The last link of a surgical robot arm offers a standard face for tools. Datum: that face, with depths measured back from it.

- Face: ISO 9409-1-50-4-M6, so 63 mm across, recess 31.5 mm, four M6 on a 50 mm circle and a 6 mm pin hole.
- Wrist output: its seat lies 38.8 mm back. A 60 mm spigot, 10 mm long, enters from there, with eight radial M3 threads 4.25 mm inside the seam.
- Cover ring and rubber band: need a 72 mm neck, 8.5 mm wide, at the rear.
- Inside: a converter, 14 x 24 x 10 mm, and its wires.
- Side: an M8 x 1 panel socket, in line with the pin hole.
- Loads: 5 kg; 100 N across, 189 mm in front of the face; 28 N·m from the wrist.
- 60 a year, wiped with disinfectant.

Turned from 6061 bar, the part is a cup: the tool's face is its bottom, and the wrist enters its mouth.

The body is 75 mm across and steps down to the standard's 63 mm over the last 6.5 mm. A web 9 mm thick lies between the recess and the pocket behind. The M6 threads are 10 mm deep and their tapping holes end 3 mm before the pocket, so no liquid gets through to the converter.

The pocket is 52 mm wide, which takes the converter and leaves a thick wall. A flat on the side gives the M8 socket a seal face and 10 mm of thread.

At the rear, eight countersunk screws hold the spigot in a 60 H7 bore. The wrist's 28 N·m put 28 / (8 x 0.030) = 117 N on each. A fine groove runs round the body behind the step.

The model, in CadQuery:

```python
"""Tool flange. Its face is ISO 9409-1-50-4-M6."""

import cadquery as cq

FLANGE_REACH = 82.3  # axis 5 to the tool's face
PITCH = {2: 0.4, 3: 0.5, 4: 0.7, 5: 0.8, 6: 1, 8: 1.25, 12: 1.75}
CLEAR = {2: 2.4, 3: 3.4, 4: 4.5, 5: 5.5, 6: 6.6, 8: 9}
LEAD_IN = 0.5
EDGE_BREAK = 0.3  # of turned edges that a hand or the drape meets
SEAM_GAP = 0.5  # between a housing and the link that it turns
SEAM_SINK = 0.2  # a countersunk head lies this far under the neck


class SMALL:
    """Axes 4 to 6."""
    end_z = -43
    seam_z = end_z - SEAM_GAP
    neck_d, neck_l = 72, 8.5
    # the inside of the joint
    spigot_d, spigot_l = 60, 10
    seam_m, seam_count = 3, 8


FLANGE_L = FLANGE_REACH + SMALL.seam_z
FLANGE_BODY_D, FLANGE_D, FLANGE_STEP, FLANGE_PCD, FLANGE_RECESS_D, FLANGE_PIN_D = 75, 63, 6.5, 50, 31.5, 6
FLANGE_RECESS_L, FLANGE_THREAD_L, FLANGE_PIN_DEPTH, FLANGE_WALL, FLANGE_POCKET_D = 6, 10, 7, 15, 52
SOCKET_Z, SOCKET_SEAT, SOCKET_FLAT_W = -21, 36, 16
FLANGE_LINE_Z, FLANGE_LINE_W, FLANGE_LINE_D, FLANGE_LINE_BREAK = -10.5, 1, 74, 0.2  # a fine groove behind the step


def half_section(*corners):
    """The half section of a round piece, from corners (diameter, z) or (diameter, z, chamfer)."""
    points, spots = [], [cq.Vector(c[0] / 2, c[1]) for c in corners]
    for k, (corner, spot) in enumerate(zip(corners, spots)):
        neighbours = (spots[k - 1], spots[(k + 1) % len(spots)])
        points += [spot + (n - spot).normalized() * corner[2] for n in neighbours] if len(corner) > 2 else [spot]
    return [(p.x, p.y) for p in points]


def countersink_d(j):
    """For ISO 10642."""
    return 2.24 * j.seam_m + 2 * SEAM_SINK


def seam_screw(j, z):
    """The clearance and countersink of one screw of the seam, along x."""
    seat, hole_r, sink_r = j.neck_d / 2, CLEAR[j.seam_m] / 2, countersink_d(j) / 2
    inner = j.spigot_d / 2 - 1
    return (
        cq.Workplane("XY", origin=(0, 0, z))
        .polyline([(inner, 0), (inner, hole_r), (seat - sink_r + hole_r, hole_r), (seat + 1.3, sink_r + 1.3), (seat + 1.3, 0)])
        .close()
        .revolve(360, (0, 0, 0), (1, 0, 0))
    )


shoulder, low, high = SMALL.neck_l - FLANGE_L, FLANGE_LINE_Z, FLANGE_LINE_Z + FLANGE_LINE_W
port_end = SMALL.spigot_l + 1 - FLANGE_L
groove = ((FLANGE_BODY_D, low, FLANGE_LINE_BREAK), (FLANGE_LINE_D, low), (FLANGE_LINE_D, high), (FLANGE_BODY_D, high, FLANGE_LINE_BREAK))
profile = half_section(
    (0, -FLANGE_WALL), (FLANGE_POCKET_D, -FLANGE_WALL), (FLANGE_POCKET_D, port_end),
    (SMALL.spigot_d, port_end), (SMALL.spigot_d, -FLANGE_L, LEAD_IN),
    (SMALL.neck_d, -FLANGE_L), (SMALL.neck_d, shoulder),
    (FLANGE_BODY_D, shoulder, EDGE_BREAK), *groove, (FLANGE_BODY_D, -FLANGE_STEP, 1.5), (FLANGE_D, -FLANGE_STEP),
    (FLANGE_D, 0, LEAD_IN), (FLANGE_RECESS_D, 0, LEAD_IN), (FLANGE_RECESS_D, -FLANGE_RECESS_L), (0, -FLANGE_RECESS_L),
)
part = cq.Workplane("XZ").polyline(profile).close().revolve(360, (0, 0, 0), (0, 1, 0))

# the screws of the seam
screw = seam_screw(SMALL, SMALL.neck_l / 2 - FLANGE_L)
for k in range(SMALL.seam_count):
    part = part.cut(screw.rotate((0, 0, 0), (0, 0, 1), (k + 0.5) * 360 / SMALL.seam_count))

# the tool's threads and pin
part = (
    part.faces(">Z").workplane(origin=(0, 0, 0))
    .polarArray(FLANGE_PCD / 2, 45, 360, 4).hole(6, FLANGE_THREAD_L)
    .faces(">Z").workplane(origin=(0, 0, 0))
    .polarArray(FLANGE_PCD / 2, 45, 360, 4).hole(6 - PITCH[6], FLANGE_THREAD_L + 2 * PITCH[6])
    .faces(">Z").workplane(origin=(0, 0, 0))
    .pushPoints([(FLANGE_PCD / 2, 0)]).hole(FLANGE_PIN_D, FLANGE_PIN_DEPTH)
)

# the socket's flat and hole
socket = cq.Workplane("YZ", origin=(SOCKET_SEAT, 0, SOCKET_Z))
part = part.cut(socket.rect(FLANGE_BODY_D, SOCKET_FLAT_W).extrude(2))
part = part.cut(socket.circle(8 / 2).extrude(-(SOCKET_SEAT - FLANGE_POCKET_D / 2 + 1), combine=False))

result = part
```
